- Holds the upper end of a quadcopter's leg strut under the body plate.
- Datum: where the strut's axis meets the plate's underside; y points outboard. The strut leans 19 degrees outward as it goes down.
- Plate holes for M3: x = ±17, y = -20 and +10.
- The strut is a carbon tube, 20 mm outside with a 1 mm wall, up to 0.08 mm under size. It ends 8 mm from the datum along its axis.
- An M3 bolt crosses the strut 22 mm from that end, running fore and aft. The tube is plugged there.
- A battery box wall stands at y = -27.
- A hard landing brings 200 N along the strut and about 115 N across it.
- The strut must come out for repair, and must not rattle. 800 a year, light.

The strut has to be held without rattle yet come out again, so the socket is a slit cup that its cross bolt closes. It is milled from 6061-T6, with the cup cut on an angle plate, and anodised.

The flange is 44 x 40 mm and 2.5 mm thick. It ends at y = -25, 2 mm from the box. A 25 mm wide wedge under it turns the seat square to the strut.

The cup is 28 mm deep, with a 20.1 mm bore and a wall of 1.45 mm. A 1.5 mm slit on the outboard side runs from the mouth past the bolt, so tightening draws the thin wall onto the tube. Flats 22.2 mm apart seat the bolt's head and nut.

A 17 mm hole through the seat saves mass. It leaves a ring about 1.5 mm wide, and the tube's 1 mm wall stands on that.

The model, in build123d:

```python
"""Leg socket. Its face lies under the bottom plate at z = 0, and the strut leans out toward +y."""

import math
from build123d import *

CLEAR = {2: 2.4, 2.5: 2.9, 3: 3.4, 4: 4.3}  # clearance holes, ISO 273; M4 of the fine series
TUBE_PLAY = 0.1  # a clamp's bore over its tube
MOUTH = 0.5
SLIT_W = 1.5
STRUT_D = 20
SPLAY = 19
CUP_D, CUP_L, CUP_BOLT = 23, 28, 22  # the cup that takes a strut, and the height of its cross bolt
CUP_SAW_D, CUP_SAW_AT = 40, (28, 17)  # where the saw stops that slits it
CUP_FLATS, CUP_FLATS_L = 22.2, 10  # seats for the cross bolt's head and nut
SOCKET_SEAT, SOCKET_T, SOCKET_L, SOCKET_W, SOCKET_OFFSET, SOCKET_R = 8, 2.5, 44, 40, -5, 4
SOCKET_PAD_W, SOCKET_PAD_Y, SOCKET_HOLES, SOCKET_BORE = 25, -9.5, (34, 30), 17
SLOPE = math.tan(math.radians(SPLAY))
SOCKET_SCREWS = [(i * SOCKET_HOLES[0] / 2, SOCKET_OFFSET + j * SOCKET_HOLES[1] / 2) for i in (1, -1) for j in (1, -1)]
LOW = (Align.CENTER, Align.CENTER, Align.MIN)
HIGH = (Align.CENTER, Align.CENTER, Align.MAX)


def across(point, y=0):
    """A place on the x-z plane, whose own z looks along +y."""
    return Location((point[0], y, point[1]) if isinstance(point, tuple) else (point.X, y, point.Y), (-90, 0, 0))


def mouth(bore, size=MOUTH):
    """The lead-in of a bore that opens at z = 0, toward +z."""
    with BuildPart(mode=Mode.PRIVATE) as cone:
        Cone(bore / 2, bore / 2 + size, size, align=HIGH)
    return cone.part


def strut_cup(bore):
    """What is cut away for a strut, from its seat up: the bore, and the cross bolt's hole and flats along y."""
    with BuildPart(mode=Mode.PRIVATE) as room:
        Cylinder(bore / 2, CUP_L, align=LOW)
        with Locations((0, 0, CUP_L)):
            add(mouth(bore))
        with Locations(across((0, CUP_BOLT))):
            Cylinder(CLEAR[3] / 2, 2 * CUP_D)
        with Locations([(0, j * (CUP_FLATS + CUP_D) / 2, CUP_L) for j in (1, -1)]):
            Box(CUP_D, CUP_D, CUP_FLATS_L, align=HIGH)
    return room.part


SOCKET_CUP = Rot(SPLAY + 180, 0, 0) * Pos(0, 0, SOCKET_SEAT) * Rot(0, 0, -90)  # the strut's seat, in the socket

with BuildPart() as socket:
    with BuildSketch():
        with Locations((0, SOCKET_OFFSET)):
            RectangleRounded(SOCKET_L, SOCKET_W, SOCKET_R)
        with Locations(SOCKET_SCREWS):
            Circle(CLEAR[3] / 2, mode=Mode.SUBTRACT)
    extrude(amount=-SOCKET_T)
    with BuildSketch(Plane.YZ):  # a wedge, whose face is square to the strut
        edge, depth = SOCKET_OFFSET + SOCKET_W / 2, SOCKET_SEAT / math.cos(math.radians(SPLAY))
        Polygon((SOCKET_PAD_Y, SOCKET_PAD_Y * SLOPE - depth), (edge, edge * SLOPE - depth), (edge, 0), (SOCKET_PAD_Y, 0), align=None)
    extrude(amount=SOCKET_PAD_W / 2, both=True)
    with Locations(SOCKET_CUP):
        Cylinder(CUP_D / 2, CUP_L, align=LOW)
        add(strut_cup(STRUT_D + TUBE_PLAY), mode=Mode.SUBTRACT)
        Cylinder(SOCKET_BORE / 2, 2 * CUP_L, mode=Mode.SUBTRACT)  # lightening
    with BuildSketch(Plane(SOCKET_CUP * Plane.XZ.location)), Locations((CUP_SAW_AT[0], CUP_SAW_AT[1] + CUP_L / 2)):  # the slit
        SlotCenterToCenter(CUP_L, CUP_SAW_D, rotation=90)
    extrude(amount=SLIT_W / 2, both=True, mode=Mode.SUBTRACT)

result = socket.part
```
